This swinging part opens and closes a breaker's contact arm. Datum, in mm: main shaft axis at OFF; x from the pole's middle, y along the breaker, z to the front.
- Turn 26° on a 2 mm shaft, between bosses at x ±5.1 and walls at ±7.5.
- Carry the arm: 2 thick at x 0, bore 3.95, tip radius 18, open gap 5.5. Stop its edge at y 1.3.
- Carry a latch, bore 3.55, x 1.2 to 4.9, at (y, z) = (3.5, 7.2). Stop its eye, 3.6 across and 3.3 from the post's axis, at y 6.3 and, 111° on, at z 5.2.
- Seat three springs pushing forward at (−8, 4.5): 3.4 inside at x −4.9, 16 N; 2.8 inside at x 0, 27 N; 2.5 inside at x 3.9.
- Fill a window, 4.8 x 1.9, at x 4.3, y −3.3, z 17.7, with green at OFF; show green only with contacts at least about 2 apart.
- Rest on a rib at x −7.5 to −2.5, y 7.8, z 10 to 13.7; estimated 90 N blow.
- Screen the arm from a steel yoke, which begins at y 8 and reaches up to z −0.8.
- Near arcs, up to 60 °C.
- 1,000,000 a year.

Arm, latch, springs and flag all take their places from this part, so it must be stiff and keep its size. Glass-filled, flame-retardant PBT does both and takes up little water. It is moulded round a 3 mm plate at one side of the arm.

The hub runs on through the arm as a 3.8 mm journal. That gives 6 mm of bearing on the shaft and keeps the carrier square. The latch turns on a 3.4 mm post, cored from behind against sinking.

One shelf, 2 mm thick, seats all three springs on 1.6 mm pegs. The contact spring acts 1.5 mm beside the plate: 27 × 1.5 / 3.3 = 12 MPa.

The flag is an arc at 16.6 mm radius, 4.1 mm long. It has left the 1.9 mm window after 3.1 mm, or 11°. The tip has then moved 3.5 of its 5.5 mm, so about 2 mm of gap remains. Stuck contacts hold the carrier short of that.

A slide in the mould forms the pegs.

CAD program (FreeCAD, mm):

```python
"""Carrier."""

import math
import FreeCAD as App
import Part
from FreeCAD import Vector

DRAFT, PLAY, RUN, WALL = 0.5, 0.1, 0.15, 1.2  # RUN: clearance of a pin that turns in a moulded hole
FLOOR = 7.5
BOSS_X = 5.1
SHAFT_D = 2
POST_R, POST_ANGLE, POST_D, POST_FOOT = 8, 64, 3.4, 6.8
LATCH_ARM = 3.3
LATCH_ANGLE = 72
LATCH_EYE = 1.8
LATCH_SWING = 111
PLATE_X, LEVER_X, HUB_D, JOURNAL_D = (-4.5, -1.5), (2.9, 4.9), 4.8, 3.8
FLAG_R = 16.6
FLAG_ARC = (96, 106)
SPRING_Y, SHELF_Z, TAIL_Z, SEAT_Z, NIB = -8, 4.5, -4.5, -8.5, 1.6
CARRIER = [(3.5, -6.8), (5.5, -5), (5.5, 4), (7.8, 8.5), (7.8, 13), (-1.7, 16.5), (-4.6, 16), (-5.8, 8.5), (-10.5, 6.5), (-10.5, SHELF_Z),
           (-4.5, SHELF_Z), (-3, -3), (1.3, -6.8)]
ARM_STOP, SHROUD, SHELF = (1.3, -6.8, 3.2, -4.5), (4.3, -5, 5.5, 2), (-10.5, SHELF_Z, -5.5, 6.5)  # the shroud screens the arm from the yoke
ARM_T = 2
HUB_X = ARM_T / 2 + PLAY
SPRINGS = {"Opening spring": (0.6, 4.6, 9, 16.3, SHELF_Z - SEAT_Z), "Contact spring": (0.7, 4.2, 6, 10.8, SHELF_Z - TAIL_Z),  # 10 to 13 N at the tip
           "Trip spring": (0.25, 3, 12, 11, SHELF_Z - TAIL_Z), "Plunger spring": (0.25, 2.4, 12, 12.3, 8.1), "Clip spring": (0.4, 2.6, 10, 11.5, 10)}
OPENING_X, TRIP_X = -4.9, sum(LEVER_X) / 2
ORIGIN, X_AXIS = Vector(0, 0, 0), Vector(1, 0, 0)


def at_angle(radius, angle, about=(0, 0)):
    return about[0] + radius * math.cos(math.radians(angle)), about[1] + radius * math.sin(math.radians(angle))


def bearing(point, start=(0, 0)):
    return math.degrees(math.atan2(point[1] - start[1], point[0] - start[0]))


def turned(point, angle, about=(0, 0)):
    return at_angle(math.dist(point, about), bearing(point, about) + angle, about)


POST = at_angle(POST_R, POST_ANGLE)
LATCH_PIN = at_angle(LATCH_ARM, LATCH_ANGLE, POST)


def inset(length, angle=DRAFT):
    return length * math.tan(math.radians(angle))


def layer(points, start, end):
    """Counterclockwise (y, z) polygon, extruded from x = start to end; it narrows that way by the draft angle."""
    foot = [Vector(start, y, z) for y, z in points]
    top = []
    for i, corner in enumerate(foot):
        before = (corner - foot[i - 1]).normalize()
        after = (foot(i + 1) if callable(foot) else foot[(i + 1) % len(foot)]) - corner
        inward = X_AXIS.cross(before) + X_AXIS.cross(after.normalize())
        shift = inward * (2 * inset(abs(end - start)) / inward.dot(inward))
        top.append(corner + shift + Vector(end - start, 0, 0))
    outlines = [foot[::-1], top]
    for i in range(len(foot)):
        outlines.append([foot[i - 1], foot[i], top[i], top[i - 1]])
    faces = [Part.Face(Part.makePolygon(outline + outline[:1])) for outline in outlines]
    return Part.Solid(Part.Shell(faces))


def box(span, start, end):
    y0, z0, y1, z1 = span
    return layer([(y0, z0), (y1, z0), (y1, z1), (y0, z1)], start, end)


def disc(diameter, base, axis, angle=DRAFT):
    """Round boss from base along axis; it narrows that way by the draft angle."""
    if not angle:
        return Part.makeCylinder(diameter / 2, axis.Length, base, axis)
    return Part.makeCone(diameter / 2, diameter / 2 - inset(axis.Length, angle), axis.Length, base, axis)


def arc_band(radius, angles, start, end):
    """Arc with round ends about the x axis, from x = start to end; it narrows that way by the draft angle."""
    foot, top = WALL / 2, WALL / 2 - inset(abs(end - start))
    section = [Vector(start, radius - foot, 0), Vector(start, radius + foot, 0),
               Vector(end, radius + top, 0), Vector(end, radius - top, 0)]
    half = [Vector(start, radius, 0), section[1], section[2], Vector(end, radius, 0)]
    section, half = [Part.Face(Part.makePolygon(p + p[:1])) for p in (section, half)]
    sweep = angles[1] - angles[0]
    centre = Vector(0, radius, 0)
    band = section.revolve(ORIGIN, X_AXIS, sweep)
    first_end = half.revolve(centre, -X_AXIS, 180)
    last_end = half.revolve(centre, X_AXIS, 180).rotated(ORIGIN, X_AXIS, sweep)
    return band.multiFuse([first_end, last_end]).removeSplitter().rotated(ORIGIN, X_AXIS, angles[0])


back, face = PLATE_X
rest, swung = LATCH_PIN[0] + LATCH_EYE, turned(LATCH_PIN, LATCH_SWING, POST)[1] - LATCH_EYE
latch_stops = (rest, 8.4, rest + WALL, 11), (-1, swung - 1, 1.4, swung)

plate = layer(CARRIER, face, back)
features = []
for x, diameter, centre in (PLAY - BOSS_X, HUB_D, (0, 0)), (-HUB_X, HUB_D, (0, 0)), (HUB_X, POST_FOOT, POST):
    features.append(disc(diameter, Vector(face, *centre), Vector(x - face, 0, 0)))
for x, diameter, centre in (BOSS_X, POST_D, POST), (ARM_T / 2, JOURNAL_D, (0, 0)):  # the hub runs on through the arm, to keep the carrier square
    features.append(disc(diameter, Vector(face, *centre), Vector(x - face, 0, 0), angle=0))
for x, *spans in (ARM_T / 2, ARM_STOP), (LEVER_X[0] - 0.3, SHROUD, *latch_stops), (5.8, SHELF), (0.3 - FLOOR, SHELF):
    features += [box(span, face, x) for span in spans]
# green flag: it has left the window when the contacts are still 2 apart
features.append(arc_band(FLAG_R, FLAG_ARC, face, FLOOR - 0.3))
for name, x in ("Opening spring", OPENING_X), ("Contact spring", 0), ("Trip spring", TRIP_X):
    diameter = SPRINGS[name][1] - 2 * SPRINGS[name][0]
    features.append(disc(diameter, Vector(x, SPRING_Y, SHELF_Z + 0.5), Vector(0, 0, -NIB - 0.5), angle=5))
carrier = plate.multiFuse(features).removeSplitter()

carrier = carrier.cut(disc(SHAFT_D + RUN, Vector(-BOSS_X, 0, 0), Vector(HUB_X + BOSS_X, 0, 0), angle=0))
carrier = carrier.cut(disc(2, Vector(-BOSS_X, *POST), Vector(BOSS_X - 0.5, 0, 0), angle=0))

result = carrier
Part.show(result)
```
